The rear casters of a 15 kg indoor robot hang from a steel beam that has to sit 9.53 mm above the robot's floor plate, and this part fills that gap. Four M5 screws in a row, 15 and 45 mm to each side of the middle, pass down through beam and riser into threads in the plate. Measured from that row, a battery tray stands 13 mm ahead, the plate ends 12 mm behind, and the casters' wells begin 72 mm to each side. If the robot is tipped back, its whole weight of 147 N pushes the beam upward at this joint. The run is 100 a year.

The gap of 9.53 mm is a stock plate thickness, so the riser is a piece of mild steel plate used as rolled, with no face to machine. It is laser-cut, its holes are drilled in a jig, and it is deburred and zinc plated.

It measures 112 x 24 mm. The width leaves 1 mm to the battery tray and ends flush with the plate. The length carries the steel 11 mm past the outer screws, so beam and plate are clamped on solid metal round every hole. The 147 N lifts the beam, so the screws carry it; what matters here is that the stack stays tight, and steel doesn't creep under the screws as a printed spacer would. The holes are 5.5 mm, plain clearance for M5.

CAD program (CadQuery, mm):

```python
"""Beam riser. y runs back from the axis of the robot's pole, so the row of screws lies at y = 130; z runs up from the floor plate's top."""

import cadquery as cq

PLATE_T = 9.53
BEAM_Y = 130
BEAM_W = 24
RISER_L = 112
BEAM_SCREWS = [(x, BEAM_Y) for x in (-45, -15, 15, 45)]
CLEAR = {2: 2.4, 2.2: 2.6, 2.5: 2.9, 3: 3.4, 4: 4.5, 5: 5.5, 6: 6.6, 8: 9}

riser = (
    cq.Workplane("XY")
    .center(0, BEAM_Y)
    .rect(RISER_L, BEAM_W)
    .extrude(PLATE_T)
    .edges("|Z")
    .fillet(5)
)
screw_holes = cq.Workplane("XY").pushPoints(BEAM_SCREWS).circle(CLEAR[5] / 2).extrude(PLATE_T)

result = riser.cut(screw_holes)
```
